Design the floor of a wall-hung cabinet cooled by air rising through it. Depths count from the door's front face, widths from the middle.

- It fits between side walls 457.6 mm apart inside and ends at the back wall, 278.8 mm deep. The corners there have a 1.2 mm inside radius.
- The side walls' front edges form gutters: inward at 25 mm deep to 26 mm from the outside, forward to 5.5 mm deep, then outward by 8 mm. The floor continues this section along the bottom, so that the door's foam seals all round.
- A cable plate, 424 x 104 mm, seals against the underside, centred 210 mm deep. Its gland nuts stand up through the floor, from 175 mm left to 193 mm right and 29 mm to either side of the plate's centre line.
- Air intake: at least 100 cm2 free, closed to a 2.5 mm probe.
- 1,000 a year.

The floor has to let in air and cables and still finish the door's seal. I laser-cut it from 1.2 mm DC01, because the beam makes the slots and the window without a press tool. It is folded, welded in and powder-coated with the body.

Fifty slots of 2.2 x 100 mm give 50 x 2.2 x 100 = 11,000 mm2, or about 110 cm2. At 2.2 mm wide they stop the 2.5 mm probe. They end 142 mm deep, 16 mm in front of the cable plate.

The window is 396 x 66 mm. It passes the gland nuts and leaves a rim for the seal, 14 mm wide at the ends and 19 mm along the sides.

Three folds along the front make the gutter and its 8 mm lip, cut at 45 degrees where they meet the sides. The rear corners are rounded by 1.2 mm to sit in the bends of the back.

CAD program (FreeCAD, mm):

```python
"""Floor, placed as in the cabinet: x to the right from the middle, y up from half the cabinet's height, z forward from the door's front face, so depths are negative."""

import math

import FreeCAD as App
import Part
from FreeCAD import Vector

WIDTH, HEIGHT, DEPTH = 460, 690, 280
BODY_T = 1.2  # sheet and inner bend radius
BODY_FRONT = 25
GUTTER, LIP = 26, 8  # from the outside to the opening; the lip that meets the gasket
DOOR_T = 1.5
GASKET_T = 6
GASKET_SQUEEZE = 2
LIP_FRONT = DOOR_T + GASKET_T - GASKET_SQUEEZE
INTAKE_SLOT, INTAKE_PITCH, INTAKE_SLOTS, INTAKE_DEPTH = (100, 2.2), 8, 50, 92
GLAND_DEPTH = 210
GLAND_WINDOW = (396, 66)
GLAND_CORNER = 5
BOTH = (-1, 1)


def rounded(*corners):
    """A face with square corners, each given as its point and its radius."""
    bends = []
    for i, (p, r) in enumerate(corners):
        u = (corners[i - 1][0] - p).normalize()
        v = (corners[(i + 1) % len(corners)][0] - p).normalize()
        middle = p + (u + v) * (r * (1 - math.sqrt(0.5)))
        bends.append((p + u * r, middle, p + v * r, r))
    edges = []
    for (start, middle, end, r), following in zip(bends, bends[1:] + bends[:1]):
        if r > 0:
            edges.append(Part.Arc(start, middle, end).toShape())
        edges.append(Part.LineSegment(end, following[0]).toShape())
    return Part.Face(Part.Wire(edges))


def folded(t, *middle):
    """The section of a sheet along its middle line, bent with an inner radius of one thickness."""
    points = [Vector(0, y, z) for y, z in middle]
    ways = [(b - a).normalize() for a, b in zip(points, points[1:])]
    turns = list(zip(ways[:1] + ways, ways + ways[-1:]))
    sides = {side: [] for side in BOTH}
    for i, (p, (a, b)) in enumerate(zip(points, turns)):
        shift = Vector(1, 0, 0).cross(a + b) * (t / 2 / (1 + a.dot(b)))
        for side in BOTH:
            if i in (0, len(points) - 1):
                radius = 0
            else:
                radius = t if a.cross(b).x * side > 0 else 2 * t
            sides[side].append((p + shift * side, radius))
    return rounded(*sides[-1], *sides[1][::-1])


def mirrored(*half):
    """Points on the right, led by their images on the left."""
    return [(-x, y) for x, y in half[::-1]] + list(half)


def gutter(half):
    """The middle line of the front edge: in, forward and out again."""
    wall, stand = half - BODY_T / 2, half - GUTTER + BODY_T / 2
    flange, lip = -BODY_FRONT - BODY_T / 2, -LIP_FRONT - BODY_T / 2
    return [(wall, flange), (stand, flange), (stand, lip), (half - GUTTER + LIP, lip)]


def mitre(side):
    """The share of the front edge that belongs to the roof (1) or the floor (-1)."""
    bend = 2 * BODY_T
    steps = [(GUTTER, 2 * GUTTER), (GUTTER, GUTTER - bend), (GUTTER - bend, GUTTER - bend), (bend, bend), (bend, -bend)]
    corners = mirrored(*[(WIDTH / 2 - u, side * (HEIGHT / 2 - v)) for u, v in steps])
    points = [Vector(x, y, 0) for x, y in corners]
    return Part.Face(Part.makePolygon(points + points[:1]))


def end_panel(side):
    bend = 2 * BODY_T
    line = [((HEIGHT - BODY_T) / 2, -2 * BODY_FRONT), *gutter(HEIGHT / 2)]
    section = folded(BODY_T, *[(side * y, z) for y, z in line])
    section.translate(Vector(-WIDTH / 2, 0, 0))
    front = section.extrude(Vector(WIDTH, 0, 0))
    front = front.common(mitre(side).extrude(Vector(0, 0, -DEPTH)))

    x = WIDTH / 2 - BODY_T
    y = side * (HEIGHT - BODY_T) / 2 - BODY_T / 2
    top, bottom = -BODY_FRONT - bend, -DEPTH + BODY_T
    sheet = rounded(
        (Vector(-x, y, bottom), BODY_T),
        (Vector(x, y, bottom), BODY_T),
        (Vector(x, y, top), 0),
        (Vector(-x, y, top), 0),
    )
    return front.fuse(sheet.extrude(Vector(0, BODY_T, 0))).removeSplitter()


def gland_window():
    x, z = GLAND_WINDOW[0] / 2, GLAND_WINDOW[1] / 2
    corners = [(-x, -z), (x, -z), (x, z), (-x, z)]
    return rounded(*[(Vector(u, -HEIGHT / 2, v - GLAND_DEPTH), GLAND_CORNER) for u, v in corners])


def intake_slot(x):
    length, width = INTAKE_SLOT
    r, y = width / 2, -HEIGHT / 2
    low, high = -INTAKE_DEPTH - length / 2 + r, -INTAKE_DEPTH + length / 2 - r
    a, b = Vector(x - r, y, low), Vector(x + r, y, low)
    c, d = Vector(x + r, y, high), Vector(x - r, y, high)
    return Part.Face(Part.Wire([
        Part.Arc(a, Vector(x, y, low - r), b).toShape(),
        Part.LineSegment(b, c).toShape(),
        Part.Arc(c, Vector(x, y, high + r), d).toShape(),
        Part.LineSegment(d, a).toShape(),
    ]))


openings = [gland_window()]
for i in range(INTAKE_SLOTS):
    openings.append(intake_slot((i - (INTAKE_SLOTS - 1) / 2) * INTAKE_PITCH))

floor = end_panel(-1)
floor = floor.cut([face.extrude(Vector(0, BODY_T, 0)) for face in openings])

result = floor.removeSplitter()
Part.show(result)
```
